A clamp cylinder's rod needs a plain bearing where it leaves the housing. The journal is hardened stainless steel, 15.95 mm in diameter. It slides 25 mm and turns a quarter turn in each stroke, at up to 200 mm/s, with grease.

The bearing goes into a 20 mm bore in an aluminium cover, which is 32 mm across outside at that place. It is entered from inside, and rests against a shoulder with a 16.5 mm opening. Measured from that shoulder, a 25 mm thick part of the rod comes as near as 12.5 mm.

The clamp arm is offset, so the bearing takes up to 690 N sideways. Running clearance should be near 0.05 mm, since play here lets the arm wander. Temperature is 5 to 60 degrees C. Plan for 3,000 a year.

Slow sliding under a side load suits phosphor bronze against a hard journal. I turn bore and outside in one chucking, so they run true to each other.

The length is 11 mm, which stays 1.5 mm clear of the thick part of the rod. After the end chamfers 10 mm of bore carries load, so the pressure is 690 / (16 x 10) = 4.3 MPa.

The outside is 20.07 mm for a press in the 20 mm seat. Pressing closes the bore by nearly 0.04 mm, so I bore it to 16.04 mm. It ends close to 16 mm and leaves the 0.05 mm asked for. All four edges have 0.5 mm chamfers, which start the bushing in its seat and the rod in the bore.

CAD program (build123d, mm):

```python
"""Bushing."""

from build123d import *

ROD = 16
PRESS = 0.07
CHAMFER = 0.5
BUSH_D = 20
BUSH_BORE = ROD + 0.04  # as bored; it closes to 16 as it is pressed in
BUSH_LENGTH = 11


def steps(*bands):
    """Half section of a turned shape; each band is (diameter, from, to)."""
    with BuildSketch(Plane.XZ) as section:
        for d, start, end in bands:
            with Locations((0, start)):
                Rectangle(d / 2, end - start, align=Align.MIN)
    return section.sketch


with BuildPart() as bushing:
    revolve(steps((BUSH_D + PRESS, 0, BUSH_LENGTH)), Axis.Z)
    Hole(BUSH_BORE / 2)
    chamfer(bushing.edges().filter_by(GeomType.CIRCLE), CHAMFER)

result = bushing.part
```
